A roller presses on the back of a small drive belt to keep it tight. It turns on two ball bearings, and this part is the fixed axle through them.

What it meets, with heights from the seat on which the lower bearing stands:
- Two bearings 6 × 13 × 5, one on the other, from 0 to 10. Their inner rings are about 8.2 mm outside and must be clamped to the seat.
- An M3 screw comes up through the seat, on the axis, and reaches 6 mm above it.
- The roller's upper end has an 11.5 mm opening, from 10 to 11.
- A ceiling at 12.
- The belt loads the roller with about 60 N sideways.
- The part must be held from above while the screw is tightened.
- The space is closed and dry. 300 a year are needed.

The axle has to pull both inner rings down without touching anything that turns. Its head is 8 mm across, just inside the rings' 8.2 mm, and passes through the roller's opening with 1.75 mm all round. At 1.5 mm thick it ends at 11.5, half a millimetre under the ceiling.

The 6 mm shank is 9.5 ± 0.1 mm long, 0.5 mm less than the two bearings. It never reaches the seat, so that the screw's pull goes through the rings. Clamped like this, the stack carries the belt's load by friction on the seat.

Only 0.2 mm less would be too little. Each bearing's inner ring may be 0.12 mm under its nominal width, so two can measure only 9.76 mm; a 9.8 mm shank would then stand on the seat and leave the rings loose. The longest shank, 9.6 mm, still ends 0.16 mm above the seat.

The M3 thread is 7 mm deep, more than the screw enters. A slot in the head, 1.2 wide and 0.8 deep, takes a screwdriver.

I turn it from 303 stainless, which cuts freely and needs no coating on the bearing seat. Only the slot is milled.

The model, in build123d:

```python
"""Idler post. Its origin is between the two bearings, 5 above the seat onto which its head draws them down."""

from build123d import *

UP = (0, 0, 1)
PITCH = {2: 0.4, 2.5: 0.45, 3: 0.5, 4: 0.7, 5: 0.8}
IDLER_BEARING, IDLER_HEAD, IDLER_SLOT = (6, 13, 5), (8, 1.5), (1.2, 0.8)  # two 686


def at(point, way=UP, across=None):
    """The place at point whose Z points along way."""
    return Plane(origin=point, x_dir=across, z_dir=way).location


def turned(*steps):
    """Half section of a turned shape, from (diameter, height) corners."""
    return Face(Wire.make_polygon([(d / 2, 0, z) for d, z in steps]))


def sink(points, way, *steps):
    """Cuts a round hole of (diameter, depth) corners at each point, going in along way."""
    floor = [(0, steps[-1][1])] if steps[-1][0] else []
    cutter = Solid.revolve(turned((0, 0), *steps, *floor), 360, Axis.Z)
    add([cutter.moved(at(point, way)) for point in points], mode=Mode.SUBTRACT)


def tap(points, way, m, depth):
    """A blind thread, drilled three pitches deeper."""
    core, deep = m - PITCH[m], depth + 3 * PITCH[m]
    sink(points, way, (m, 0), (m, depth), (core, depth), (core, deep), (0, deep + 0.3 * core))


def block(xs, ys, zs, mode=Mode.ADD):
    with Locations((sum(xs) / 2, sum(ys) / 2, sum(zs) / 2)):
        Box(abs(xs[1] - xs[0]), abs(ys[1] - ys[0]), abs(zs[1] - zs[0]), mode=mode)


def about(size):
    return -size / 2, size / 2


(d, _, width), (head, thick) = IDLER_BEARING, IDLER_HEAD
end, top = 0.5 - width, width + thick  # the shank stays off the seat, though two rings may be 0.24 under width
with BuildPart() as post:
    revolve(turned((0, end), (d - 0.6, end), (d, end + 0.3), (d, width), (head, width), (head, top), (0, top)), Axis.Z)
    tap([(0, 0, end)], UP, 3, 7)
    block(about(head), about(IDLER_SLOT[0]), (top - IDLER_SLOT[1], top), Mode.SUBTRACT)  # a driver holds it here

result = post.part
```
